- Job: a loose stop on a robot's base. A pin on the turning frame pushes it to the end of an arc, so that the frame can turn slightly more than 180° each way.
- Heights are from the floor of the pocket it slides on. The pocket is 44 mm wide and 12 deep. A guide plate covers it from 12 to 37, with a slot 28.6 wide. Pocket and slot follow an arc of 185 mm radius, 12° each way.
- The pin is 40 mm thick, runs at 190 mm radius, and its lower end is at 42.
- Other parts of the frame pass overhead at 75.
- Load: 18 kN from the drive at its peak; 65 kN once, when the pin bends in an overrun. The dog must survive that.
- Chips and coolant reach it.
- 1,500 a year.

The pin is meant to give way, so the dog has to be the stronger of the two. It is turned from heat-treated 42CrMo4 in two chuckings, and being round it needs no set direction in its arc.

The stud is 28 mm, with 0.6 of play in the slot. A foot of 42 mm, 11.7 high, slides under the guide with 0.3 to spare and keeps the dog from lifting out.

The stud ends at 60, which gives the pin 18 mm of contact and stays 15 below the passing frame. The push acts about 16 mm above the place where the slot's end holds the stud. The arc leaves no wall behind the stud, so the bending stays as great from there down to the foot, which braces itself between guide and pocket floor: 65 kN × 16 / 2,155 mm³ = 480 MPa. Mild steel would yield there; this steel does not. As the pin bends, the push moves toward the stud's top, about 25 mm up. That gives about 750 MPa, above the 650 MPa yield of heat-treated bar over 40 mm thick, so the dog may bend slightly and must be tested and checked after an overrun. The corner between stud and foot bears this bending too, and if it were sharp, the dog could crack there. So a groove of 1 mm radius is turned into the foot's top right beside the stud. Even so, the stress at the groove's surface is about 2.2 times the nominal: some 300 MPa under the drive's 18 kN, well below yield, but past yield in an overrun, so the check afterwards must look for cracks there too. A radius standing above the foot would foul the guide, and a chamfer on the guide to clear it would take away much of the narrow seat that the foot braces against. The outer edges of foot and stud are chamfered by 0.5, so that they slide over chips without digging in.

The part in CadQuery (millimetres):

```python
"""Stop dog. z counts from the underside of the robot's base: the floor of the dog's pocket is at 112."""

import cadquery as cq

LEAD_IN = 0.5

DOG_STUD = 28
DOG_FOOT = 42
DOG_PAD = 124
DOG_FLOOR = 112
FOOT_TOP, GROOVE_R = DOG_PAD - 0.3, 1
# The groove rounds the corner between stud and foot, and lies below the foot's top to clear the guide
GROOVE = [
    (DOG_STUD / 2 + 2.2 * GROOVE_R, FOOT_TOP),
    (DOG_STUD / 2 + 2 * GROOVE_R, FOOT_TOP - GROOVE_R),
    (DOG_STUD / 2, FOOT_TOP - GROOVE_R),
]
STOP_DOG = [
    (0, DOG_FLOOR),
    (DOG_FOOT / 2 - LEAD_IN, DOG_FLOOR),
    (DOG_FOOT / 2, DOG_FLOOR + LEAD_IN),
    (DOG_FOOT / 2, FOOT_TOP - LEAD_IN),
    (DOG_FOOT / 2 - LEAD_IN, FOOT_TOP),
    *GROOVE,
    (DOG_STUD / 2, 172 - LEAD_IN),
    (DOG_STUD / 2 - LEAD_IN, 172),
    (0, 172),
]

result = (
    cq.Workplane("XZ")
    .polyline(STOP_DOG)
    .close()
    .revolve(360, (0, 0), (0, 1))
    # Both corners of the groove's floor
    .edges(
        cq.selectors.BoxSelector(
            (-DOG_FOOT / 2, -DOG_FOOT / 2, FOOT_TOP - GROOVE_R - 0.1),
            (DOG_FOOT / 2, DOG_FOOT / 2, FOOT_TOP - GROOVE_R + 0.1),
            boundingbox=True,
        )
    )
    .fillet(GROOVE_R)
)
```
